We're making a small plug-in weather sensor that also pins to toy bricks. This is the front half of its case.

Datum: socket end x = 0, middle y = 0, back of the closed case z = 0. The closed case may fill 32 by 24 by 8. The back half ends at z = 2.8. The circuit board, 29 by 19, has its top at z = 2.8, a 2.2 hole at x = 12, y = 0, and cut-outs 8.6 wide round the brick pins. Its socket is 10 wide, 7 deep and 5.2 high, with its mouth at x = 0. The sensing chips sit near x = 23 and need room air. Brick pins of 4.8 pass right through, in holes of 5, at x = 12, y = ±8; their collars need recesses 6.2 wide and 0.9 deep.

Children push pins and plugs in and out. It should open with one tool for repair. Volume: 20,000 a year.

Brick pins snap in and out of this case, so it is moulded in tough polycarbonate, with 1.2 mm walls and 1.5° of draft outside. The shell fills the allowed 32 by 24.

Forty slots of 2 by 1 lie over the chips. They form two interlocking grids, which leave the face whole between them while air gets through. The socket is as high as the room above the board, so the wall and the face are notched round it, 10.4 wide.

One 2 mm screw can pass the board's hole. A 4.4 mm boss comes down onto the board there and clamps it. Its 1.7 pilot hole is 4.5 deep, enough for two diameters of thread.

Tubes round the pin holes keep the pins off the electronics, and recesses take their collars. Four ribs, 1 mm square, reach 0.8 past the seam and line up the halves sideways; the screw's countersunk head lines them up lengthwise.

The part in CadQuery (millimetres):

```python
"""Sensor front."""

import cadquery as cq

PLAY = 0.1  # clearance to the back half, and half of that to the socket at the seam; a rib's root is also wider by it on each side
RELIEF = 0.5  # depth of the pilot hole beyond the screw's tip
SENSOR_L, SENSOR_W, SENSOR_H, SENSOR_R, SENSOR_EDGE = 32, 24, 8, 4, 1
SENSOR_SEAM, SENSOR_DRAFT = 2.8, 1.5
SENSOR_WALL = 1.2
PIN_HOLE_D, PIN_HOLE_X, PIN_HOLE_PITCH = 5, 12, 16  # for toy-brick pins
PIN_RECESS_W, PIN_RECESS_H = 6.2, 0.9
PIN_BOSS_W, PIN_TUBE_D = 8.4, 7.2  # behind a recess, and round a hole
VENT_L, VENT_W, VENT_X, VENT_PITCH, VENT_ROW_PITCH = 2, 1, 23, 3, 2
VENT_GRIDS = ((4, 5), (5, 4))  # vents in a row, and rows; the two grids interlock
SENSOR_BOARD_T = 0.8
SENSOR_BOSS_D = 4.4
SENSOR_SCREW_D = 2
SENSOR_PILOT = 1.7
SENSOR_RIBS_X, SENSOR_RIB = (5.5, 25), (1, 1)  # locate the halves sideways
GROVE = (10, 7, 5.2, 4, 2)  # HY2.0-4P
DRAFT = 1
CORNER = 0.5
SIDES = (-1, 1)


def sensor_outline(z, inset=0):
    return (
        cq.Workplane("XY", origin=(SENSOR_L / 2, 0, z))
        .rect(SENSOR_L - 2 * SENSOR_R, SENSOR_W - 2 * SENSOR_R)
        .offset2D(SENSOR_R - inset)
    )


def pin_circles(z, diameter):
    return (
        cq.Workplane("XY", origin=(PIN_HOLE_X, 0, z))
        .pushPoints([(0, s * PIN_HOLE_PITCH / 2) for s in SIDES])
        .circle(diameter / 2)
    )


def pin_lobes(z, width, reach, amount, taper=0):
    """Round about each pin hole, and open toward the nearer side as far as reach."""
    y = PIN_HOLE_PITCH / 2
    return (
        cq.Workplane("XY", origin=(PIN_HOLE_X, 0, z))
        .moveTo(-width / 2, reach)
        .lineTo(-width / 2, y)
        .threePointArc((0, y - width / 2), (width / 2, y))
        .lineTo(width / 2, reach)
        .close()
        .extrude(amount, taper=taper)
        .mirror("XZ", union=True)
    )


def sensor_shell():
    """Half of the case, from the seam to its outer face, with the two pin holes."""
    depth, floor_z = SENSOR_H - SENSOR_SEAM, SENSOR_H - SENSOR_WALL
    hollow = (
        sensor_outline(SENSOR_SEAM, SENSOR_WALL)
        .extrude(floor_z - SENSOR_SEAM, taper=DRAFT)
        .faces(">Z")
        .edges()
        .fillet(CORNER)
    )
    return (
        sensor_outline(SENSOR_SEAM)
        .extrude(depth, taper=SENSOR_DRAFT)
        .faces(">Z")
        .edges()
        .fillet(SENSOR_EDGE)
        .cut(hollow)
        .union(pin_lobes(floor_z, PIN_BOSS_W, (SENSOR_W - SENSOR_WALL) / 2, -PIN_RECESS_H, DRAFT))
        .union(pin_circles(floor_z, PIN_TUBE_D).extrude(SENSOR_SEAM - floor_z, taper=DRAFT / 2))
        .cut(pin_lobes(SENSOR_H, PIN_RECESS_W, SENSOR_W, -PIN_RECESS_H))
        .cut(pin_circles(SENSOR_H, PIN_HOLE_D).extrude(-depth, taper=DRAFT / 2))
    )


def sensor_socket_notch():
    return (
        cq.Workplane("XY", origin=(0, 0, SENSOR_SEAM))
        .rect(2 * (GROVE[1] + 2 * PLAY), GROVE[0] + 4 * PLAY)
        .extrude(SENSOR_H - SENSOR_SEAM, taper=DRAFT)
    )


ceiling = SENSOR_H - SENSOR_WALL
rib_y = SENSOR_W / 2 - SENSOR_WALL - PLAY
front = sensor_shell().cut(sensor_socket_notch())
for grid in VENT_GRIDS:
    front = front.cut(
        cq.Workplane("XY", origin=(VENT_X, 0, ceiling))
        .rarray(VENT_PITCH, 2 * VENT_ROW_PITCH, *grid)
        .slot2D(VENT_L, VENT_W)
        .extrude(SENSOR_WALL)
    )

# Screw boss
front = front.union(
    cq.Workplane("XY", origin=(PIN_HOLE_X, 0, ceiling))
    .circle(SENSOR_BOSS_D / 2)
    .extrude(SENSOR_SEAM - ceiling, taper=DRAFT)
).cut(
    cq.Workplane("XY", origin=(PIN_HOLE_X, 0, SENSOR_SEAM))
    .circle(SENSOR_PILOT / 2)
    .extrude(2 * SENSOR_SCREW_D + RELIEF)
)

# Ribs on the side walls reach into the back half
ribs = [(x, s * (rib_y - SENSOR_RIB[1] / 2)) for x in SENSOR_RIBS_X for s in SIDES]
roots = [(x, s * (rib_y - SENSOR_RIB[1] / 4)) for x in SENSOR_RIBS_X for s in SIDES]
front = front.union(
    cq.Workplane("XY", origin=(0, 0, ceiling))
    .pushPoints(roots)
    .rect(SENSOR_RIB[0] + 2 * PLAY, 1.5 * SENSOR_RIB[1] + 2 * PLAY)
    .extrude(SENSOR_SEAM - ceiling, taper=DRAFT)
).union(
    cq.Workplane("XY", origin=(0, 0, SENSOR_SEAM))
    .pushPoints(ribs)
    .rect(*SENSOR_RIB)
    .extrude(-SENSOR_BOARD_T)
)

result = front
```
